Brings current through the plastic brush holder of a small motor, from a soldered lead outside to a brush spring inside. Heights are from the holder's floor.

- Holder: a slot 0.44 × 2.34 mm runs from the floor down to −2.8 mm. The part is pressed in from above and must then be locked both ways.
- Brush spring: a bronze strip, 3.6 mm high, soldered to the inner face between 0.3 and 3.9 mm. It loads the part with 0.26 N at an 8 mm lever.
- Lead: 22 AWG copper, soldered at −4.8 mm.
- Capacitor: a 0.5 mm wire, soldered across the outer face at −6.2 mm.
- Room: up to 4.4 mm above the floor, and down to −8.5 mm, where the potting resin ends.
- Current: 1.2 A running, 2.5 A at a cold start.

Each motor has two, so 100,000 a year.

Everything on this part is soldered, and it has to be staked, so I take soft-working brass, 0.5 mm thick, blanked flat and barrel tinned.

The head is 3.2 mm wide and 3.9 mm high, which backs the full height of the brush spring. Its shoulders stop on the holder's floor. The tag below is 2.4 mm wide, 0.06 mm more than its slot in each direction, so it is tight when pressed home. Two small lugs are then raised from its edges just below −2.8 mm and lock it from the other side.

The tag is 6.9 mm long, enough for the capacitor's wire, and its end is rounded. A 1.1 mm eye at −4.8 mm takes the stripped lead. Beside the eye 1.3 × 0.5 mm of brass remains, so a cold start gives 3.8 A/mm².

The model, in build123d:

```python
"""Terminal."""

from functools import cache
from build123d import *

SHELL_L = 50
NOSE_WALL = 1
SEAL_W = 2.5
BACKING_T = 0.8
BACKING_PLAY = 0.2
CAN_L = 31
CAN_T = 0.7
BOSS_H = 3
TERMINAL_T = 0.5
TAG_W, TAG_L, TAG_EYE_D = 2.4, 6.9, 1.1
STAKE_W, STAKE_L = 0.35, 0.5  # lugs raised from the tag's edges behind the holder
TERMINAL_HEAD_W, TERMINAL_HEAD_L = 3.2, 3.9
HOLDER_T = 1
POST_H = 1.8
NOSE_X = SHELL_L / 2
SEAL_X = NOSE_X - NOSE_WALL - SEAL_W
BACKING_X = SEAL_X - BACKING_T
CAN_X = BACKING_X - BACKING_PLAY - BOSS_H
PLATE_X = CAN_X - CAN_L
HOLDER_X = PLATE_X + CAN_T
TERMINAL_X = HOLDER_X + HOLDER_T
EYE_X = TERMINAL_X - TAG_L + 2.1


def outline(*corners):
    """A polygon through corners (x, y) or (x, y, corner radius)."""
    with BuildSketch() as sketch:
        Polygon(*[c[:2] for c in corners], align=None)
        for c in corners:
            if len(c) > 2:
                fillet(sketch.vertices().sort_by_distance((*c[:2], 0))[0], c[2])
    return sketch.sketch


@cache
def make_terminal(staked=True):
    """Flat in XY; its shoulders, at y = 0, stop on the holder's floor, and two lugs are staked against the holder's other side, where its slot ends at y = -2.8."""
    head, tag = TERMINAL_HEAD_W / 2, TAG_W / 2
    with BuildPart() as terminal:
        with BuildSketch():
            add(outline((tag, -TAG_L, 0.8), (tag, 0), (head, 0), (head, TERMINAL_HEAD_L, 0.3), (-head, TERMINAL_HEAD_L, 0.3), (-head, 0), (-tag, 0), (-tag, -TAG_L, 0.8)))
            with Locations((0, EYE_X - TERMINAL_X)):
                Circle(TAG_EYE_D / 2, mode=Mode.SUBTRACT)
            if staked:
                with Locations((0, -HOLDER_T - POST_H - STAKE_L / 2)):
                    Rectangle(TAG_W + 2 * STAKE_W, STAKE_L)
                    with Locations((0, -STAKE_L)), GridLocations(TAG_W, 0, 2, 1):
                        Rectangle(2 * STAKE_W, STAKE_L, mode=Mode.SUBTRACT)
        extrude(amount=TERMINAL_T)
    return terminal.part


result = make_terminal()
```
